A motion platform stands on a concrete floor. At each end of its cross beam, a downward-open channel, one foot carries the beam and ties it to the floor.

Datum: middle of the beam's end, x across the beam, y inward along it.
- Beam: walls 6 thick, 400 over the outside, beginning at y = 0; their lower edges rest on the foot.
- Floor anchors M16 at (-150, 220) and (150, 40), with 30 mm washers, set from above through openings in the beam.
- Three threaded bosses, 40 across, stand on the foot at (-57.5, 167), (13, 89) and (-25, 67).
- Two loose 10 mm dowels at (46, 152) and (-96, 70) must not drop out below.
- The beam's other end is a mirror image.
- Load: 19.4 kN down from two legs; 1.3 kN sideways at each anchor.
- Dry hall; 24 a year.

The foot has to spread the legs' load, take welds and close the dowel holes from below. A flat plate does all three, so I laser-cut it from 12 mm S235, which welds well to the beam.

It measures 420 x 260 mm. That leaves a 10 mm land outside both beam walls and beyond the beam's end for fillet welds, and reaches 30 mm past the inner anchor. Under 19.4 kN the floor sees 19,400 / (420 x 260) = 0.18 MPa. Sideways, an anchor presses on its hole with 1,300 / (16 x 12) = 7 MPa.

The only holes are two of 18 mm for the anchors. Below the dowels the plate stays whole, so they stand on it. Nothing is countersunk or marked to one side: turned over, the same plate fits the mirrored end. The corners are rounded by 10 mm. It is powder coated with the welded base.

The part in CadQuery (millimetres):

```python
"""Beam foot.

The origin is the middle of one face, 120 inward from the beam's end, and y points outward:
the brief's (x, y) lies here at (x, 120 - y).
BEAM_X, BEAM_TIP and BEAM_ANCHORS are measured from the middle of the platform.
"""

import cadquery as cq

CLEAR = {3: 3.4, 4: 4.5, 5: 5.5, 6: 6.6, 8: 9, 10: 11, 12: 13.5, 16: 18}
FOOT_T = 12
BEAM_W = 400
BEAM_X = 550
BEAM_TIP = 1020
FOOT_L = 260
FOOT_LAND = 10
BEAM_ANCHORS = [(BEAM_X - 150, 800), (BEAM_X + 150, 980)]
BEAM_FOOT = (BEAM_X, BEAM_TIP + FOOT_LAND - FOOT_L / 2)
length = BEAM_W + 2 * FOOT_LAND
width = FOOT_L
anchors = [(x - BEAM_FOOT[0], y - BEAM_FOOT[1]) for x, y in BEAM_ANCHORS]

foot = (
    cq.Workplane("XY")
    .box(length, width, FOOT_T, centered=(True, True, False))
    .edges("|Z")
    .fillet(10)
    .faces(">Z")
    .workplane(origin=(0, 0, 0))
    .pushPoints(anchors)
    .hole(CLEAR[16])
)

result = foot
```
